On a welding table with fixed holes, some parts need a stop at a distance that no hole gives. This piece supplies a locating edge that can be set without steps.

- It turns about one lock bolt in a 28 mm table bore. Bore rows are 50 mm apart, so the edge must cover a full 50 mm range of distance from the bolt's axis.
- The bolt has a 27.95 mm shank and a 40 mm collar that must bear fully on the piece. It grips 29.1 to 31 mm, including the 15 mm table.
- The piece may also be the rear plate on the bolt, whose balls need a 45° seat behind it.
- Work touches the edge anywhere round it, pushed by hand.
- Hot spatter; handled with gloves.
- 200 a year are needed.

A round disc with its hole off centre gives a smooth edge whose distance changes by twice the offset in half a turn. A 50 mm range therefore needs a 25 mm offset.

The disc is 100 mm across, so its edge runs from 25 to 75 mm from the bolt. On the near side the 40 mm collar still lies 5 mm inside the edge, and 11 mm of steel remains beside the bore.

S355, 15 mm thick, suits the bolt's grip over a 15 mm table. The disc is turned from a slug, which makes the locating edge round in one setting, and the 28 mm hole is then bored off centre. Both rims have 1 mm chamfers for the hands. The bore has a 1 mm lead-in on top and a 2 mm ball seat below. Blackening finishes it.

Only the bolt's friction holds the setting, so it locates work but should not be used to force it.

CAD program (FreeCAD, mm):

```python
"""Eccentric. The origin is the disc's centre, on its underside; the bolt's axis lies at y = -25."""

import FreeCAD as App
import Part
from FreeCAD import Vector

BORE = 28
PLATE = 15
SINK = 1
BALL_SEAT = 2  # the chamfer behind the bore, on which the bolt's balls bear
ECCENTRIC, THROW = 100, 25


def sink(plate):
    """Chamfers the plate's bore: on top a lead-in for the rubber ring round the bolt's shank, below the seat for its balls."""
    for side, size in (-1, SINK), (0, BALL_SEAT):
        face = sorted(plate.Faces, key=lambda f: f.CenterOfMass.z)[side]
        inner = [w for w in face.Wires if not w.isSame(face.OuterWire)]
        plate = plate.makeChamfer(size, [e for w in inner for e in w.Edges])
    return plate


p = Part.makeCylinder(ECCENTRIC / 2, PLATE)
p = p.makeChamfer(SINK, [e for e in p.Edges if isinstance(e.Curve, Part.Circle)])
p = p.cut(Part.makeCylinder(BORE / 2, PLATE + 2, Vector(0, -THROW, -1)))
p = sink(p)

result = p
Part.show(result)
```
